A self-driving pallet stacker has a battery bay, and behind it a bay for its steered drive wheel. This part is the wall between them. Heights are from the ground, widths from the truck's centre line.

- It stands on a floor plate whose top is at 55, between 10 mm side plates with inner faces at ±470.
- Two deck rails (angle 100 × 50 × 6, top flange inward) rest on it: lower edges at 857, inner faces of the upright legs at ±394, undersides of the top flanges at 951, flange edges at ±350.
- Cables cross between the rails, above 857. With the rubber trim on the wall's edge they fill under 30 cm². The deck's underside is at 957.
- Front face: battery strips 40 high, centred at 220 and 560. The battery stands 8.5 in front of this face, out to ±425 and from 160 to 787.
- Rear face: two 25 mm walls at ±202.5, from 95 to 383. They bring in up to 13 kN of wheel force.
- Air must pass to the drive bay through at least 300 cm².
- 200 a year.

The wall has to tie floor, sides and deck rails together and still let cables and air through. It is one flat piece of S355, laser-cut and welded in, 10 mm thick like the side plates. Half the wheel force, 6.5 kN, passes to each side through 802 mm of height, which is only 0.8 MPa of shear.

The main edge stops at 857, level with the rails' lower edges, so the cables get the whole space between the rails. Two ears, from 355 to 394 off centre, rise to 951. They reach into the angles to meet both legs, so each rail is welded to the wall on two faces. Their outer top corners have a 10 mm radius, because a rolled angle of this size has 8 mm in its root: a 6 mm radius would hold both legs 0.6 mm off. A 15 mm radius eases the foot of each ear.

The air window is 300 × 160 with 30 mm corners, about 470 cm². Centred at 700, it clears the upper battery strip by 40 mm and leaves 77 mm of plate above it. But the battery covers it, 8.5 mm away, so air reaches it only round its 869 mm rim, through about 74 cm². The gap above the main edge is what meets the need: 710 × 100 between the ears and up to the deck, less 30 cm² for cables and trim, leaves 680 cm². The 300 cm² would be there without the window.

CAD program (CadQuery, mm):

```python
"""Rear bulkhead."""

import cadquery as cq

SHEET = 3
STRIP = 6
PLATE = 10
CLEARANCE = 45
HALF = 480
INSIDE = HALF - PLATE
DECK_Z = 960
UNDER_DECK = DECK_Z - SHEET
FLOOR_Z = CLEARANCE + PLATE
RAIL_Y = 400
RAIL_H = 100
RAIL_W = 50
RAIL_Z = UNDER_DECK - RAIL_H

web, ear, top = RAIL_Y - STRIP, RAIL_Y - RAIL_W + 5, UNDER_DECK - STRIP
half = [(INSIDE, FLOOR_Z), (INSIDE, RAIL_Z), (web, RAIL_Z), (web, top), (ear, top), (ear, RAIL_Z)]

part = (
    cq.Workplane("YZ")
    .polyline(half + [(-y, z) for y, z in half[::-1]])
    .close()
    .extrude(PLATE)
)

# 10 clears the rolled angle's root of 8
for y, z, r in [(web, top, 10), (ear, top, 3), (ear, RAIL_Z, 15)]:
    part = (
        part.edges("|X")
        .filter(lambda e: abs(abs(e.Center().y) - y) < 0.1 and abs(e.Center().z - z) < 0.1)
        .fillet(r)
    )

# air to the drive bay
window = cq.Workplane("YZ").center(0, 700).rect(300, 160).extrude(PLATE).edges("|X").fillet(30)

result = part.cut(window)
```
